Adapter between a robot's tool flange and a tray clamp, which must come off and return to the same place.

- Datum: the flange's centre; y along the clamp, z up.
- Flange to ISO 9409-1-100-6-M8: six M8 on 100 mm, a 63 mm centring bore, an 8 mm dowel at z 50. It is 125 mm across.
- The clamp's cylinder lies flat on the other side, from y −252 to 232 and z ±40. From y −64 to 174 it is cut back for its rails and touches the plate only within z ±26; its carriage slides there, 6 mm off the plate and out to z ±51. It has six M8 threads at y −217, −120 and 200, z ±28, and two 8 mm dowel holes at y −170 and 184, z −28.
- A sensor post with two M6 screws sits at y 86, z 30 and 50, on the flange's side.
- A hose holder with two M6 screws, 68 mm apart, stands on top, centred at y −98.
- Load: 50 kg, centred 300 mm out. Its own weight counts against that.
- 300 a year.

The plate only passes load between two bolt patterns, and the cylinder stiffens it along its length. I cut it by laser from 20 mm 6061-T6, 484 × 124 mm, then bore, drill and tap it. Before machining that is 3.2 kg; steel would take about 6 kg more from the payload.

The order of removal sets the screws. The flange screws go in from the front, sunk 9 mm: two under the cylinder, and four at z ±43 under its carriage, which would strike their 8 mm heads if they stood on the plate. The clamp's six screws go in from behind, also sunk 9 mm. They sit at least 120 mm from the centre, so a key reaches them beside the flange and the plate can stay on the robot. Two dowels bring the clamp back to its place.

A 63 mm recess, 5 mm deep, takes a centring ring. Four round pockets, 50 mm wide and 12 mm deep, save about 0.25 kg, and the cylinder covers them, so no flour collects there. The sinks of the four screws under the carriage do lie open to flour; they must be filled flush with silicone once the screws are tight.

The part in build123d (millimetres):

```python
"""Back plate."""

import math
from typing import NamedTuple
from build123d import *

X, Y, Z = Vector(1, 0, 0), Vector(0, 1, 0), Vector(0, 0, 1)
LEAD_IN = 0.5


class Flat(NamedTuple):
    """A milled face that looks along way. A sunk one lies between walls and has an opening in its middle."""
    way: Vector
    at: tuple
    size: tuple
    over: float = 5
    turn: float = 0
    sunk: bool = False


class Seat(NamedTuple):
    """A round recess with its floor at 'at'. opening: the hole that is there before; spigot: what stays in its middle, round or squared."""
    way: Vector
    at: tuple
    d: float
    depth: float
    opening: float = 0
    fit: bool = False
    spigot: float = 0
    lead_in: float = LEAD_IN
    squared: bool = False


class Groove(NamedTuple):
    """A ring groove between two diameters, with its floor at 'at': in a face, or undercut in the wall of a bore."""
    way: Vector
    at: tuple
    inner: float
    outer: float
    depth: float
    undercut: bool = False


class Holes(NamedTuple):
    """Holes that start at points: drilled, tapped, reamed, reamed to the bottom for a gauge, or sunk with a flat bottom."""
    way: Vector
    points: list
    kind: str
    d: float
    depth: float


def spots(way, level, pairs):
    """Points on a plane square to an axis; pairs are the other two coordinates, in the order x, y, z."""
    return [Vector((level, u, v) if way.X else (u, level, v) if way.Y else (u, v, level)) for u, v, *_ in pairs]


def polar(radius, angle, centre=(0, 0)):
    return centre[0] + radius * math.cos(math.radians(angle)), centre[1] + radius * math.sin(math.radians(angle))


def circle(diameter, count, centre=(0, 0), first=None):
    """Evenly spaced places that straddle the u axis, unless the first angle is given."""
    return [polar(diameter / 2, (180 / count if first is None else first) + k * 360 / count, centre) for k in range(count)]


def grid(us, vs):
    return [(u, v) for u in us for v in vs]


def oblong(u0, u1, v0, v1, r=0):
    return [(u0, v0, r), (u1, v0, r), (u1, v1, r), (u0, v1, r)]


def shifted(pairs, centre):
    return [(u + centre[0], v + centre[1], *r) for u, v, *r in pairs]


def holes(way, level, pairs, kind, d, depth):
    return Holes(way, spots(way, level, pairs), kind, d, depth)


def on_plane(plane, pairs, height=0):
    return [plane.from_local_coords((u, v, height)) for u, v, *_ in pairs]


PITCH = {4: 0.7, 5: 0.8, 6: 1, 8: 1.25, 10: 1.5, 12: 1.75, 14: 2, 16: 2, 20: 2.5, 36: 1.5, 40: 1.5}
CLEAR = {4: 4.5, 5: 5.5, 6: 6.6, 8: 9, 10: 11, 12: 13.5, 14: 15.5, 16: 17.5, 20: 24}  # ISO 273
SPOT = {4: 8, 5: 10, 6: 11, 8: 15, 10: 18, 12: 20, 14: 24, 16: 30, 20: 44}
DOWEL = (8, 20)
FACE_MILL, DRILL_POINT, JIG_POINT = 63, 140, 118
TOOL_HOLES, TOOL_DOWEL = circle(100, 6, first=0), [(0, 50)]  # ISO 9409-1-100-6-M8
BACK_PLATE, BACK_THICK, BACK_SINK = oblong(-252, 232, -62, 62, 6), 20, 9
BACK_POCKET, BACK_POCKET_DEEP, BACK_POCKETS = 50, 12, (-88, 0, 100, 156)
CYLINDER_SCREWS = grid((-217, -120, 200), (-28, 28))
CLAMP_DOWELS = grid((-170, 184), (-28,))
SENSOR_POST_Y = 86
SENSOR_POST_SCREWS = (30, 50)
HOSE_HOLDER_AT = (10, -98)
HOLDER_SCREWS = [(0, -34), (0, 34)]
BACK_PLATE_CUTS = [
    holes(X, BACK_THICK, TOOL_HOLES, "sink", SPOT[8], 9), holes(X, BACK_THICK - 9, TOOL_HOLES, "drill", CLEAR[8], 12), holes(X, BACK_THICK, CYLINDER_SCREWS, "drill", CLEAR[8], BACK_THICK + 1),
    holes(-X, 0, CYLINDER_SCREWS, "sink", SPOT[8], BACK_SINK),
    holes(X, BACK_THICK, CLAMP_DOWELS, "ream", DOWEL[0], DOWEL[1] / 2), *[Seat(X, (BACK_THICK - BACK_POCKET_DEEP, y, 0), BACK_POCKET, BACK_POCKET_DEEP, 0) for y in BACK_POCKETS],
    Seat(-X, (5, 0, 0), 63, 5, 0, True), holes(-X, 0, TOOL_DOWEL, "ream", 8, 12), holes(-X, 0, grid((SENSOR_POST_Y,), SENSOR_POST_SCREWS), "tap", 6, 14),
    holes(Z, BACK_PLATE[2][1], shifted(HOLDER_SCREWS, HOSE_HOLDER_AT), "tap", 6, 14),
]


def frame(way, at=(0, 0, 0), turn=0):
    """A place whose z points along way."""
    return Plane(Vector(at), Y if abs(way.X) > 1e-9 else X, way).location * Rot(0, 0, turn)


def outline(points, corners):
    """The face through points; a third number in a corner is its radius."""
    stops = []
    for k, (here, corner) in enumerate(zip(points, corners)):
        back, on = (points[k - 1] - here).normalized(), (points[(k + 1) % len(points)] - here).normalized()
        radius, half = corner[2] if len(corner) > 2 else 0, math.radians(back.get_angle(on)) / 2
        reach = radius / math.tan(half)
        stops.append((here + back * reach, here + (back + on).normalized() * (radius / math.sin(half) - radius), here + on * reach) if radius else (here,))
    edges = []
    for stop, following in zip(stops, stops[1:] + stops[:1]):
        edges += [Edge.make_three_point_arc(*stop)] if len(stop) > 1 else []
        edges.append(Edge.make_line(stop[-1], following[0]))
    return Face(Wire(edges))


def sketch(way, level, corners):
    return outline(on_plane(way, corners, level) if isinstance(way, Plane) else spots(way, level, corners), corners)


def turns(corners):
    """For each corner: its place, the ways in and out, the inward side, and whether it is convex."""
    points = spots(Z, 0, corners)
    side = math.copysign(1, sum(a.cross(b).Z for a, b in zip(points, points[1:] + points[:1])))
    for k, here in enumerate(points):
        into, out = (here - points[k - 1]).normalized(), (points[(k + 1) % len(points)] - here).normalized()
        yield here, into, out, side, into.cross(out).Z * side > 0


def inset(corners, by):
    moved = []
    for (here, into, out, side, convex), (_, _, *radius) in zip(turns(corners), corners):
        at = here + Z.cross(into + out) * (side * by / (1 + into.dot(out)))
        moved.append((at.X, at.Y, max(radius[0] - (by if convex else -by), 2) if radius and radius[0] else 0))
    return moved


def block(way, corners, start, end, draft=0, edge=0, mode=Mode.ADD):
    """Extrudes an outline; edge rounds its far end."""
    along = (way.z_dir if isinstance(way, Plane) else way) * math.copysign(1, end - start)
    face = sketch(way, start, corners)
    face = face if face.normal_at().dot(along) > 0 else sketch(way, start, corners[::-1])
    solid = (loft([face, sketch(way, end, inset(corners, abs(end - start) * math.tan(math.radians(draft))))], ruled=True, mode=Mode.PRIVATE) if draft < 0
             else extrude(face, abs(end - start), along, taper=draft, mode=Mode.PRIVATE)).solid()
    add(solid.fillet(edge, solid.faces().sort_by(Axis((0, 0, 0), along))[-1].edges()) if edge else solid, mode=mode)


def tap_drill(d):
    return round(d - PITCH[d] + 0.01, 1)


def drilled(cut):
    """Diameter and full depth of the drill that opens a hole."""
    return {"tap": lambda: (tap_drill(cut.d), cut.depth + 2 * PITCH[cut.d]), "ream": lambda: (cut.d - 0.2, cut.depth + 1), "gauge": lambda: (cut.d - 0.2, cut.depth)}.get(cut.kind, lambda: (cut.d, cut.depth))()


def cutters(cut):
    """The room that a cut takes."""
    if isinstance(cut, Flat):
        u, v = cut.size[0] / 2, cut.size[1] / 2
        return [frame(cut.way, cut.at, cut.turn) * Solid.extrude(sketch(Z, 0, oblong(-u, u, -v, v, FACE_MILL / 2)), Z * cut.over)]
    if isinstance(cut, Groove):
        return [frame(cut.way, cut.at, 11) * Solid.revolve(sketch(Y, 0, oblong(cut.inner / 2, cut.outer / 2, 0, cut.depth)), 360, Axis.Z)]
    r = cut.d / 2
    if isinstance(cut, Seat) and cut.squared:
        return [frame(cut.way, cut.at, turn) * Solid.extrude(sketch(Z, 0, oblong(cut.spigot / 2, r, -cut.spigot / 2 + 1, cut.spigot / 2 - 1)), Z * cut.depth) for turn in range(45, 360, 90)]
    if isinstance(cut, Seat):
        lead, inner = cut.lead_in * cut.fit, cut.spigot / 2
        section = ([(inner, 0), (r, 0), (r, cut.depth), (inner - lead, cut.depth), (inner, cut.depth - lead)] if inner
                   else [(0, 0), (r, 0), (r, cut.depth - lead), (r + lead, cut.depth), (0, cut.depth)])
        points = [cut.at]
    else:
        d, depth = drilled(cut)
        tip = 0 if cut.kind == "sink" else d / 2 / math.tan(math.radians((JIG_POINT if cut.kind == "gauge" else DRILL_POINT) / 2))
        section, points = [(0, 0), (r, 0), (r, -cut.depth), (d / 2, -cut.depth), (d / 2, -depth), (0, -depth - tip)], cut.points
    shape = Solid.revolve(sketch(Y, 0, list(dict.fromkeys(section))), 360, Axis.Z)
    return [frame(cut.way, at, 11) * shape for at in points]


def machine(cuts):
    for cut in cuts:
        add(cutters(cut), mode=Mode.SUBTRACT)


with BuildPart() as piece:
    block(X, BACK_PLATE, 0, BACK_THICK)
    machine(BACK_PLATE_CUTS)

result = piece.part
```
